Air at 1 bar lifts a piston by 8 mm, 10 at most, and this part must seal the piston to its cylinder with almost no friction. Heights count from the piston's underside at rest. The piston is 68 mm across and 8 mm tall with a 2 mm edge radius, on a 9.8 mm rod; the bore is 80 mm; a washer 20 mm across leaves a 2 mm gap under the piston. The cylinder's mouth, its edge rounded to 2 mm, is 5.5 mm below, closed by a cap with a ring groove 87 mm in mean diameter, 2.7 mm wide and 1.55 mm deep. From 76 mm in diameter out to the groove, the cap's face is recessed by 1.1 mm to make room for this part. Pressure comes only from below; fat vapour may reach the upper side. It works 300,000 times, and 4,000 are made a year.

A sliding ring would rub and need grease, so the seal is a rolling fold. It fills the 6 mm gap between piston and bore, crest upward, and the air below presses its two legs against both walls. When the piston rises 10 mm the crest rises 5, and the inner leg shortens from about 10 to 5 mm, so the fold never runs out.

The web is 1 mm thick. Pressure over a 3 mm fold radius puts only 0.3 MPa in it, and thin rubber rolls easily. NBR of 50 Shore A withstands fat. It is compression-moulded with the fold in place, so it is not strained at rest.

The rim carries a 2 mm round bead, squeezed 22% in the 1.55 mm groove. The hub is 2.5 mm thick, squeezed to 2 mm under the washer, and its 9.4 mm bore grips the rod. Both joints seal without glue.

CAD program (CadQuery, mm):

```python
"""Diaphragm. 50 Shore A. Its fold rolls between piston and bore, so nothing slides; its hub grips the rod.

Z points up; z = 0 lies 36.5 mm above the piston's underside at rest.
"""

import cadquery as cq

BORE = 80
CYL_END = -42
PISTON_Z = -36.5
PISTON_D = 68
PISTON_R = 2
WEB = 1
FOLD_Z = -27
BEAD_R = 43.5
BEAD_D = 2
BEAD_SET = 1.55
HUB_D = 19
HUB_T = 2.5
TAIL_D = 9.8

FOLD_R, RIM_Z = PISTON_R + WEB / 2 - 0.1, CYL_END - BEAD_SET / 2
INNER_R, OUTER_R = FOLD_R - WEB / 2, FOLD_R + WEB / 2  # the two skins of each bend

web = (
    cq.Workplane("XZ")
    # upper skin, from hub to bead
    .moveTo(HUB_D / 2 - 1, PISTON_Z)
    .hLineTo(PISTON_D / 2 - INNER_R)
    .tangentArcPoint((INNER_R, INNER_R))
    .vLineTo(FOLD_Z + WEB / 2 - OUTER_R)
    .tangentArcPoint((OUTER_R, OUTER_R))
    .hLineTo(BORE / 2 - OUTER_R)
    .tangentArcPoint((OUTER_R, -OUTER_R))
    .vLineTo(CYL_END + INNER_R)
    .tangentArcPoint((INNER_R, -INNER_R))
    .hLineTo(BEAD_R)
    # lower skin, back to the hub
    .vLine(-WEB)
    .hLineTo(BORE / 2 + INNER_R)
    .tangentArcPoint((-OUTER_R, OUTER_R))
    .vLineTo(FOLD_Z - WEB / 2 - INNER_R)
    .tangentArcPoint((-INNER_R, INNER_R))
    .hLineTo(PISTON_D / 2 + WEB + INNER_R)
    .tangentArcPoint((-INNER_R, -INNER_R))
    .vLineTo(PISTON_Z + INNER_R)
    .tangentArcPoint((-OUTER_R, -OUTER_R))
    .hLineTo(HUB_D / 2 - 1)
    .close()
    .revolve(360, (0, 0, 0), (0, 1, 0))
)

bead = (
    cq.Workplane("XZ")
    .moveTo(BEAD_R, RIM_Z)
    .circle(BEAD_D / 2)
    .revolve(360, (0, 0, 0), (0, 1, 0))
)

hub = (
    cq.Workplane("XY", origin=(0, 0, PISTON_Z))
    .circle(HUB_D / 2)
    .circle((TAIL_D - 0.4) / 2)
    .extrude(-HUB_T)
)

result = web.union(bead).union(hub)
```
